- Couples the forearm of a robot to the reducer that rolls it, and covers that reducer.
- Datum: the reducer's output face, z 0, forward positive; mm.
- Output: 118 across, sixteen M5 on a 100 circle, O-ring of 57 bore. Behind it the fixed case is 120 across, then 147 from z −34 to −44, where the housing begins.
- Forearm: joint face z 16, 160 across, pilot bore 118 × 5 deep with a hollow 112 across beyond it, six clearance holes for M6 on 144 from 30°, a 5 mm dowel at 0°.
- Cable tube pressed in on the axis from the front: 33 across, 20 long.
- Zero setting: a 5 mm key lies in a slot of the housing at 0°, its floor 78 from the axis, and must enter this piece too.
- 280 N m roll torque, 1,030 N m bending. 600 yearly.

The ring takes threads, a press fit and a bending moment of 1 kN m in a short length, so I turn it from C45 steel and blacken it.

It is 160 mm across, to match the forearm. Behind the web a skirt reaches back to 1 mm from the housing. Its 149 mm bore clears the fixed case by 1 mm all round and hides it from dust. A short 118 mm bore centres the ring on the output.

The web is 16 mm thick, 20 mm with the front spigot. That gives the tube its full press length and leaves room for M6 threads 12 mm deep. Six screws at 10 kN with a friction of 0.15 hold 6 × 10 × 0.15 × 72 = 650 N m against the 280. Sixteen M5 screws go through from the front into the reducer.

A slot 5 mm wide is milled in the rim, its floor also 78 mm from the axis, so one key lies flat in both.

CAD program (CadQuery, mm):

```python
"""Roll ring. Here z 0 is the rear end of the skirt; the reducer's output face, the brief's datum, is at z 43."""

import math
import cadquery as cq

LEAD_IN = 0.5  # chamfer on pilots and seats
DRILL_POINT = math.tan(math.radians(20))  # of a 140 degree drill, over its radius
PLAY = 0.05  # comes off every spigot
RING_CORD, RING_DEPTH = 3, 2.3  # O-rings in faces are squeezed 23%
OUTPUT_RING = 57
ZERO_KEY = 5
ZERO_X = 78  # floor of the zero mark
RING_D, RING_L = 160, 59
RING_SPIGOT = 118
SPIGOT_L = 4
FOREARM_PCD = 144
TUBE_4_SEAT = 33
RING_SEAT = 43
SKIRT_BORE = 149
OUTPUT_D = 118
TOP = RING_L + SPIGOT_L


def drilled(steps):
    """A round hole of steps (d, depth) down from the origin, with a drill point."""
    points, z = [(0, 0)], 0
    for d, depth in steps:
        points += [(d / 2, z), (d / 2, -depth)]
        z = -depth
    points.append((0, z - steps[-1][0] / 2 * DRILL_POINT))
    return cq.Workplane("XZ").polyline(points).close().revolve(360, (0, 0, 0), (0, 1, 0)).val()


r_out, r_spigot = RING_D / 2, RING_SPIGOT / 2 - PLAY
r_skirt, r_output, r_tube = SKIRT_BORE / 2, OUTPUT_D / 2, TUBE_4_SEAT / 2

outside = [
    (r_out - LEAD_IN, 0),
    (r_out, LEAD_IN),
    (r_out, RING_L - LEAD_IN),
    (r_out - LEAD_IN, RING_L),
    (r_spigot, RING_L),
    (r_spigot, TOP - LEAD_IN),
    (r_spigot - LEAD_IN, TOP),
]
bore = [
    (r_skirt + LEAD_IN, 0),
    (r_skirt, LEAD_IN),
    (r_skirt, RING_SEAT - SPIGOT_L),
    (r_output + LEAD_IN, RING_SEAT - SPIGOT_L),
    (r_output, RING_SEAT - SPIGOT_L + LEAD_IN),
    (r_output, RING_SEAT),
    (r_tube + LEAD_IN, RING_SEAT),
    (r_tube, RING_SEAT + LEAD_IN),
    (r_tube, TOP - LEAD_IN),
    (r_tube + LEAD_IN, TOP),
]
part = cq.Workplane("XZ").polyline(outside + bore[::-1]).close().revolve(360, (0, 0, 0), (0, 1, 0))

# zero mark, with reliefs beside and behind it
land = 6.75 - ZERO_KEY / 2
lands = (
    cq.Workplane("YZ", origin=(ZERO_X, 0, 4))
    .pushPoints([(s * (ZERO_KEY + land) / 2, 0) for s in (1, -1)])
    .rect(land, 20)
    .extrude(3)
)
zero_mark = (
    cq.Workplane("YZ", origin=(ZERO_X, 0, 6))
    .rect(20.5, 23)
    .extrude(3)
    .edges("|X")
    .fillet(1.6)
    .cut(lands)
)
part = part.cut(zero_mark)

# O-ring groove
groove_d = OUTPUT_RING + RING_CORD
groove = (
    cq.Workplane("XY", origin=(0, 0, RING_SEAT))
    .circle(groove_d / 2 + 2)
    .circle(groove_d / 2 - 2)
    .extrude(RING_DEPTH)
)
part = part.cut(groove)

# reducer screws
reducer_screws = (
    cq.Workplane("XY", origin=(0, 0, TOP))
    .polarArray(50, 0, 360, 16)
    .circle(5.5 / 2)
    .extrude(-21)
)
part = part.cut(reducer_screws)

# forearm screws, M6
tapped = drilled([(6, 12), (5, 15)])
forearm_screws = (
    cq.Workplane("XY", origin=(0, 0, RING_L))
    .polarArray(FOREARM_PCD / 2, 30, 360, 6)
    .eachpoint(lambda loc: tapped.moved(loc), True)
)
part = part.cut(forearm_screws)

# dowel
dowel = cq.Workplane(obj=drilled([(5, 9)])).translate((FOREARM_PCD / 2, 0, RING_L))
part = part.cut(dowel)

result = part
```
